A wheel washing station takes its power from a box that stands beside it, under cover. This is the box's floor.

From the floor's middle:
- the box measures 277 × 185 mm outside, with walls of 3 mm sheet on all four sides, which must locate themselves while the glue sets;
- a sealed power supply of 1 kg stands on the floor, its M3 lug holes at (-103.5, -1.5) and (103.5, 41.5) mm.

The box stands flat on the ground without feet, so nothing may protrude below. It may meet damp air, but not standing water. Five are needed a year, and a mould or a press tool would not pay.

At five a year, 3 mm MDF cut on a laser costs no tooling, and finger joints let the box hold itself square while the glue sets.

The long edges are divided into 19 steps and the short ones into 13, all between 14 and 15 mm. Odd numbers let every edge start and end alike, so the floor keeps all four corners. Nine notches on each long edge and six on each short one take the walls' fingers. They are 3 mm deep, the thickness of a wall, and 0.3 mm wider than a step so that the panels go together by hand.

The supply's two screws come from below. Their 3.4 mm holes are countersunk to 6.9 mm, which sinks the heads and lets the box stand flat. The countersink takes 1.75 mm of the thickness and leaves 1.25 mm under the head. Varnish slows the damp.

The part in CadQuery (millimetres):

```python
"""Lower floor."""

import cadquery as cq

CLEAR = {3: 3.4, 4: 4.5, 5: 5.5}
PANEL_T, FINGER_PLAY = 3, 0.3
LOWER_BOX, LOWER_FINGERS = (277, 185, 95), (19, 13, 7)
BIG_SUPPLY, BIG_SUPPLY_AT, SUPPLY_LUG = (219, 63, 35.5), (0, 20), (12, 2)


def supply_screws(size, at=(0, 0)):
    return [(at[0] + k * (size[0] - SUPPLY_LUG[0]) / 2, at[1] + k * (size[1] / 2 - 10)) for k in (-1, 1)]


width, height = LOWER_BOX[:2]
across, up = LOWER_FINGERS[:2]
finger_x, finger_y = width / across, height / up

# Floors and tops keep the corners
long_notches = (
    cq.Workplane("XY")
    .rarray(2 * finger_x, height, across // 2, 2)
    .rect(finger_x + FINGER_PLAY, 2 * PANEL_T)
    .extrude(PANEL_T)
)
end_notches = (
    cq.Workplane("XY")
    .rarray(width, 2 * finger_y, 2, up // 2)
    .rect(2 * PANEL_T, finger_y + FINGER_PLAY)
    .extrude(PANEL_T)
)

sheet = (
    cq.Workplane("XY")
    .rect(width, height)
    .extrude(PANEL_T)
    .cut(long_notches)
    .cut(end_notches)
)

# Supply screws, countersunk from below, where the workplane's y points to -y
result = (
    sheet.faces("<Z")
    .workplane(origin=(0, 0, 0))
    .pushPoints([(x, -y) for x, y in supply_screws(BIG_SUPPLY, BIG_SUPPLY_AT)])
    .cskHole(CLEAR[3], 6.9, 90)
)
```
